A foosball table's rod bearing is a pair of half shells, put into the wall from inside. This part goes on from outside, holds the halves shut and draws them tight.

Datum: the wall's outer face, on the rod's axis.
- Wall 38 mm thick with a 30 mm hole; the outer facing is cut back to 38 mm diameter.
- The shells' thread: 24 mm, two starts, 6 mm lead, 60° between flanks, ridges 1.2 mm high. It ends 12 mm inside the outer face. A collar on the shells fills the hole from 32.5 mm inward.
- The rod, 15.9 mm, passes through without touching.
- It may stand out by 13 mm at most, to leave room for fingers at the handle.
- Turned with a spanner, a few times in its life.
- The shells press sideways on it with up to 500 N.
- The moulding shop has no unscrewing cores.
- 4,800 a year.

With no unscrewing core, the blank is injection moulded in PA6 and the thread is cut afterwards on a lathe. The tool needs somewhere to stop, so a groove 24.4 mm across and 5 mm wide lies at the end of the thread nearest the hexagon.

A sleeve 29.7 mm across reaches 31 mm into the wall. It surrounds the halves so that they cannot open, and passes the rod's side load to the hole. It stops 1.5 mm short of the shells' collar, so the nut always tightens on the wall first.

Outside is a hexagon, 45 mm across flats and 5 mm thick, with a 25 mm collar. Together they stand out 9 mm. A recess 40 mm across under the hexagon makes it press only on the facing, outside the 38 mm cut-out.

The front bore is 18.5 mm, which clears the rod by 1.3 mm all round. The lead angle is under 5°, so friction should hold the nut, but nothing else locks it.

CAD program (CadQuery, mm):

```python
"""Bearing nut."""

from math import cos, radians, sin, tan
import cadquery as cq

WIDTH = 762
FACING = 1
CORE_W = WIDTH - 2 * FACING
BOARD = 18
FACED = BOARD + FACING  # the field and the walls round it are MDF under a hard laminate
INSIDE_Y = CORE_W / 2 - BOARD
FIELD_Y = INSIDE_Y - FACED
ROD_WALL = WIDTH / 2 - FIELD_Y
DRAFT = 1
NUT_AF, NUT_T, COLLAR_D, COLLAR_L, NUT_BORE = 45, 5, 25, 4, 18.5
THREAD_D, THREAD_H, THREAD_TIP, THREAD_FLANK, THREAD_PLAY = 24, 1.2, 0.8, 30, 0.3
THREAD_LEAD, THREAD_TURNS, THREAD_FROM = 6, 4, 3.5
RUN_OUT_D, RUN_OUT_W, RUN_OUT_Z, NUT_CORED = 24.4, 5, 6.5, 20.5
NUT_THREAD_FROM = ROD_WALL - THREAD_FROM - THREAD_TURNS * THREAD_LEAD - THREAD_PLAY / 2 * tan(radians(THREAD_FLANK))
SLEEVE_D, SLEEVE_L, NUT_DEPTH, RECESS_D, RECESS_L = 29.7, 31, 33, 40, 2
SIGNS = (-1, 1)


def turned(*profile):
    """A round piece from its (radius, height) corners."""
    return cq.Workplane("YZ").polyline(profile).close().revolve(360, (0, 0), (0, 1))


def bearing_thread(crest_d, start):
    """The ridges, turn by turn. With two starts the thread is the same when turned half round, so any two halves match."""
    height = THREAD_H + 0.1  # the ridge is cut out of the nut; its foot reaches 0.1 into the bore, so that no skin is left
    tip = THREAD_TIP / 2
    foot = tip + height * tan(radians(THREAD_FLANK))
    helix = cq.Wire.makeHelix(THREAD_LEAD, THREAD_LEAD, crest_d / 2)
    ridge = (
        cq.Workplane("XZ", origin=(crest_d / 2, 0, 0))
        .polyline([(-height, -foot), (0, -tip), (0, tip), (-height, foot)])
        .close()
        .sweep(helix, isFrenet=True)
        .val()
    )
    return cq.Workplane().newObject(
        [
            ridge.moved(cq.Location((0, 0, start + i * THREAD_LEAD), (0, 0, 1), 90 * s))
            for i in range(THREAD_TURNS)
            for s in SIGNS
        ]
    )


def nut_core():
    floor, front, lean = SLEEVE_L - NUT_DEPTH, -NUT_T - COLLAR_L, tan(radians(0.6 * DRAFT))
    return turned((0, front), (NUT_BORE / 2, front), (NUT_BORE / 2 + 0.1, floor), (NUT_CORED / 2, floor), (NUT_CORED / 2 + lean * NUT_DEPTH, SLEEVE_L), (0, SLEEVE_L))


def nut_moulding():
    corner = NUT_AF / 2 / cos(radians(30))
    corners = [(corner * cos(radians(60 * i)), corner * sin(radians(60 * i))) for i in range(6)]
    hexagon = cq.Sketch().polygon(corners + corners[:1]).vertices().fillet(2)
    collar_end = COLLAR_D / 2 - COLLAR_L * tan(radians(3 * DRAFT))
    collar = turned((0, -NUT_T - COLLAR_L), (collar_end, -NUT_T - COLLAR_L), (COLLAR_D / 2, -NUT_T), (0, -NUT_T))
    recess = cq.Workplane("XY").circle(RECESS_D / 2).extrude(-RECESS_L)
    sleeve_end = SLEEVE_D / 2 - (RECESS_L + SLEEVE_L) * tan(radians(0.6 * DRAFT))
    sleeve = turned((0, -RECESS_L), (SLEEVE_D / 2, -RECESS_L), (sleeve_end, SLEEVE_L), (0, SLEEVE_L))
    return (
        cq.Workplane("YX")
        .placeSketch(hexagon)
        .extrude(NUT_T, taper=DRAFT)
        .union(collar)
        .cut(recess)
        .union(sleeve)
        .cut(nut_core())
    )


def thread_bore():
    """The bore for the thread, with its run-out at the bottom and a 45 degree lead-in at the top."""
    bore, run_out = THREAD_D / 2 - THREAD_H, RUN_OUT_D / 2
    return turned(
        (0, RUN_OUT_Z),
        (run_out, RUN_OUT_Z),
        (run_out, RUN_OUT_Z + RUN_OUT_W),
        (bore, RUN_OUT_Z + RUN_OUT_W),
        (bore, SLEEVE_L - (run_out - bore)),
        (run_out, SLEEVE_L),
        (0, SLEEVE_L),
    )


result = nut_moulding().cut(thread_bore()).cut(bearing_thread(THREAD_D, NUT_THREAD_FROM))
```
